- Job: hold the rear bearing of a small motor on the housing's axis, and carry two circuit boards behind it.
- Datum: rear face, z = 0, front positive; angles from +x.
- Housing: 67 recess with its seat at z 2, then a 58 bore; six M2 threads on 62.4, from 30°; 2 mm dowel at 0°. It may go on one way only.
- Bearing: 26 × 5, with a 28 × 1 flange whose rear face is at z 0. Its seat true to this part's pilot within 0.012; the pilot's play in the 58 bore comes on top.
- Bearing's retaining plate: four M2 screws on 33, from 0°.
- Board posts: M2 studs, 3 long, on 42 and on 53, at 30, 150, 210 and 330°.
- Leads pass forward at radius 24.5: at 270° with a 15 × 2 plug, at 180° with a 3 × 3 plug. Slit silicone sleeving, 0.5 thick, is glued into both windows afterwards and keeps the leads off their edges.
- In front: coils from z 4, outside 40 diameter; a turning 33 flange at z 5.5.
- Thrust: 81 N either way from the gear, and a spring's steady 32 N rearward; so up to 113 N rearward and 49 N forward.
- 1,000 a year, indoors.

The load is small; position matters. The 57.99 pilot and the 26 bearing seat are turned in one chucking from 6061-T6. The rear recess follows in a second, then holes and windows on the mill.

The plate is 3.5 mm thick, which takes the whole 3 mm stud of each post and stops 0.5 mm short of the coils. That is too thin for the bearing, so a 30 mm boss in the middle runs on to z 5. It fits inside the coils and clears the turning flange by 0.5 mm.

A recess 28.2 wide and 1 deep sinks the bearing's flange level with the rear face, so a flat plate can hold it. The flange takes forward thrust on the aluminium, and the plate takes rearward thrust.

Six equal screws would allow six positions; the 2.1 mm dowel hole leaves one. The lead windows are slots 6.4 wide, 16 and 8 long, so the plugs pass already fitted to their leads.

The model, in build123d:

```python
"""Rear carrier. Origin: the face that carries the standoffs.

The heights below count from the whole module's rear face, 17 mm behind this origin; half_section takes the 17 off.
"""

import math
from build123d import *

GEAR_PLAY = 0.01  # the pilot's nominal play in the housing's 58 bore, on the diameter
EDGE = 0.2
LEAD = 0.3
CLEAR = {2: 2.4, 2.5: 2.9, 3: 3.4}
STATOR_D = 58
MOTOR_BEARING = (17, 26, 5)
REAR_BEARING_Z = 17
BEARING_FLANGE_T = 1
FLANGE_SEAT_D = 28.2
RETAINER_PCD = 33
RETAINER_ANGLES = [0, 90, 180, 270]
RECESS_Z = 19
CARRIER_D, CARRIER_Z, CARRIER_TOP_Z = 66.6, 17, 20.5
CARRIER_BOSS_D, CARRIER_BOSS_Z = 30, REAR_BEARING_Z + MOTOR_BEARING[2]
CARRIER_PCD = 62.4
CARRIER_ANGLES = [30 + 60 * k for k in range(6)]
DOWEL_ANGLE = 0
DOWEL_HOLE = 2.1
LEAD_WINDOW_R, LEAD_WINDOW_W = 24.5, 6.4
PHASE_WINDOW, THERMISTOR_WINDOW = (270, 16), (180, 8)  # angle, length
POST_ANGLES = [30, 150, 210, 330]
ENCODER_POST_PCD = 42
DRIVE_POST_PCD = 53
CARRIER_OUTSIDE = [
    (CARRIER_D, CARRIER_Z, EDGE), (CARRIER_D, RECESS_Z, LEAD),
    (STATOR_D - GEAR_PLAY, RECESS_Z), (STATOR_D - GEAR_PLAY, CARRIER_TOP_Z, LEAD),
    (CARRIER_BOSS_D, CARRIER_TOP_Z), (CARRIER_BOSS_D, CARRIER_BOSS_Z, LEAD)]
CARRIER_BORE = [
    (FLANGE_SEAT_D, CARRIER_Z, EDGE), (FLANGE_SEAT_D, CARRIER_Z + BEARING_FLANGE_T),
    (MOTOR_BEARING[1], CARRIER_Z + BEARING_FLANGE_T, LEAD), (MOTOR_BEARING[1], CARRIER_BOSS_Z, EDGE)]


def polar(radius, angle):
    return radius * math.cos(math.radians(angle)), radius * math.sin(math.radians(angle))


def bolt_circle(pcd, angles):
    return [polar(pcd / 2, angle) for angle in angles]


def chamfered(outside, bore):
    """The closed half section as (radius, height) corners, with its chamfers cut."""
    corners = [(Vector(c[0] / 2, c[1]), c[2] if len(c) > 2 else 0) for c in [*outside, *bore[::-1]]]
    points = []
    for k, (corner, size) in enumerate(corners):
        neighbours = corners[k - 1][0], corners[(k + 1) % len(corners)][0]
        points += [corner + (other - corner).normalized() * size for other in neighbours] if size else [corner]
    return [(p.X, p.Y) for p in points]


def half_section(outside, bore, datum=0):
    """The sketch of a turned piece whose origin lies at the height datum."""
    with BuildSketch(Plane.XZ) as sketch:
        with BuildLine():
            Polyline([(r, z - datum) for r, z in chamfered(outside, bore)], close=True)
        make_face()
    return sketch.sketch


def lead_windows():
    """The motor's leads pass here, and their plugs before them."""
    with BuildSketch() as windows:
        for angle, length in (PHASE_WINDOW, THERMISTOR_WINDOW):
            with Locations(Rot(0, 0, angle) * Pos(LEAD_WINDOW_R, 0)):
                SlotOverall(length, LEAD_WINDOW_W, rotation=90)
    return windows.sketch


with BuildPart() as carrier:
    revolve(half_section(CARRIER_OUTSIDE, CARRIER_BORE, CARRIER_Z), Axis.Z)
    extrude(lead_windows(), CARRIER_TOP_Z - CARRIER_Z, mode=Mode.SUBTRACT)
    with Locations(bolt_circle(CARRIER_PCD, CARRIER_ANGLES)):
        Hole(CLEAR[2] / 2)
    with Locations(bolt_circle(CARRIER_PCD, [DOWEL_ANGLE])):
        Hole(DOWEL_HOLE / 2)
    with Locations(bolt_circle(ENCODER_POST_PCD, POST_ANGLES) + bolt_circle(DRIVE_POST_PCD, POST_ANGLES)):
        Hole(2 / 2)
    with Locations(bolt_circle(RETAINER_PCD, RETAINER_ANGLES)):
        Hole(2 / 2)

result = carrier.part
```
